A hat for the spinning lidar on top of a delivery van.

- The lidar is 102 mm across. Its flat top has three M4 threads, 9 mm deep, on a 70 mm circle.
- Its window runs all round, from 10 to 75 mm below the top. The beams leave from the window's middle and must stay free up to 15 degrees above level.
- With the van standing, rain that falls up to 35 degrees off the vertical should miss the whole window.
- Load: its own weight, wind at 40 km/h and a brush from twigs.
- Sun, rain and frost for years, at up to 60 °C.
- Quantity: 3,000 a year.

Rain and view pull in opposite directions. The hat is 204 mm across and its rim hangs 11 mm below the lidar's top. From the rim to the window's lower edge is 64 mm down and about 53 mm in, so rain misses the window up to 39 degrees off the vertical. Seen from the window's middle, the rim lies about 31 mm higher and 102 mm out, or 17 degrees up, so the beams stay free.

ASA stands sun and frost without paint. At 3,000 a year a simple open-and-shut mould pays: the shape is a shallow cup, 3 mm thick throughout, with a tapering rim that releases by itself. The rim also stiffens the flat top. Three 4.5 mm holes take the screws.

The model, in build123d:

```python
"""Lidar shield."""

import math
from build123d import *

LIDAR_PCD = 70
SHIELD_D = 204
SHIELD_H = 14
SUB = Mode.SUBTRACT
FLIP = Rot(180, 0, 0)
HERE = Location()
STANDING = (Align.CENTER, Align.CENTER, Align.MIN)


def tan(degrees):
    return math.tan(math.radians(degrees))


def ring(diameter, count, start=0, at=(0, 0)):
    turns = [math.radians(start + 360 * k / count) for k in range(count)]
    return [(at[0] + diameter / 2 * math.cos(a), at[1] + diameter / 2 * math.sin(a)) for a in turns]


def outline(*points):
    """A polygon; a third number rounds that corner."""
    with BuildSketch() as sketch:
        Polygon(*(p[:2] for p in points), align=None)
        for radius in sorted({p[2] for p in points if len(p) == 3}):
            fillet([v for v in sketch.vertices() if any(p[2:] == (radius,) and math.dist(p[:2], (v.X, v.Y)) < 1e-4 for p in points)], radius)
    return sketch.sketch


def boss(diameter, start, end, spots=((0, 0),), plane=Plane.XY, mode=Mode.ADD, draft=0):
    """Cylinders along the plane's normal; with draft they narrow from start to end."""
    with Locations(*(plane.location * Pos(u, v, start) * (FLIP if end < start else HERE) for u, v in spots)):
        if draft:
            Cone(diameter / 2, diameter / 2 - abs(end - start) * tan(draft), abs(end - start), align=STANDING, mode=mode)
        else:
            Cylinder(diameter / 2, abs(end - start), align=STANDING, mode=mode)


def holes(diameter, start, end, spots=((0, 0),), plane=Plane.XY, draft=0):
    boss(diameter, start, end, spots, plane, SUB, draft)


def turned(*points, mode=Mode.ADD):
    """Revolves an outline of (radius, z) about z."""
    revolve(Plane.XZ * outline(*points), Axis.Z, mode=mode)


SHIELD_T = 3


def shield_body(inset=0):
    r, low, top = SHIELD_D / 2 - inset, SHIELD_T - SHIELD_H, SHIELD_T - inset
    with BuildPart() as body:
        turned((0, low), (r, low), (r - 2, top, 6 - inset), (0, top))
    return body.part


with BuildPart() as shield:
    add(shield_body())
    add(shield_body(SHIELD_T), mode=SUB)
    holes(4.5, 0, SHIELD_T, ring(LIDAR_PCD, 3, 30))

result = shield.part
```
